A hand tiller steers a small vehicle. It is a steel box tube, 80 mm wide and 40 mm deep, and a pair of side plates joins it to its pivot. Design the plate. It lies flat against one of the tube's 40 mm deep sides, and both plates are alike.

Datum: the pivot axis, 60 mm above the floor, tiller lowered.
- Pivot: a 15.9 mm pin, on which the plate swings by 50°. It needs a plain bearing.
- Tube: rises forward at 43°. Its centreline passes 23 mm below and ahead of the pivot, and it starts 30 mm along.
- Stop: a 12 mm square bar between both plates, centred 37 mm behind and 4 mm below.
- Spring pin: an M8 screw 5 mm ahead and 52 mm above, pulled backward by two springs of about 65 N.

A 300 N push on the grip puts up to 3 kN on one plate's pivot and 100 N m into the plate. Keep 10 mm off the floor throughout the swing. Yearly need: 600.

Everything on this plate lies in one plane, so it is a flat laser-cut piece of 6.35 mm S235.

The thickness comes from two details. It gives the M8 spring pin five turns of thread, and it holds a bronze bush 6 mm long. At 3 kN the bush carries 3,000 / (16 × 6) = 31 MPa. Its 20 mm seat is reamed after welding, in line with the other plate's, because the weld's heat would pull two finished bores apart.

The outline runs along the tube for about 145 mm, which gives a long weld, and then widens round pivot, stop bar and spring pin. Across the pivot it is 88 mm deep, less the 20 mm bore, so 100 N m give about 13 MPa. The lower corners are rounded by 8 and 10 mm and stay clear of the floor as the tiller rises.

CAD program (CadQuery, mm):

```python
"""Tiller cheek. Forward is -y and up is z; the origin lies on the floor, 238 mm behind the pivot axis."""

import cadquery as cq

T6 = 6.35
PIVOT_Y = -238
PIVOT_Z = 60
BUSH_D = 20
CHEEK = [(-364, 180), (-396, 150), (-262, 27, 10), (-232, 21, 10), (-183, 58, 8), (-244, 156, 6)]
SPRING_PIN = (-243, 112)


result = (
    cq.Workplane("YZ")
    .polyline([p[:2] for p in CHEEK])
    .close()
    .moveTo(PIVOT_Y, PIVOT_Z)
    .circle(BUSH_D / 2)
    .moveTo(*SPRING_PIN)
    .circle(8 / 2)
    .extrude(T6)
)

for y, z, r in (p for p in CHEEK if len(p) == 3):
    result = result.edges(cq.selectors.NearestToPointSelector((T6 / 2, y, z))).fillet(r)
```
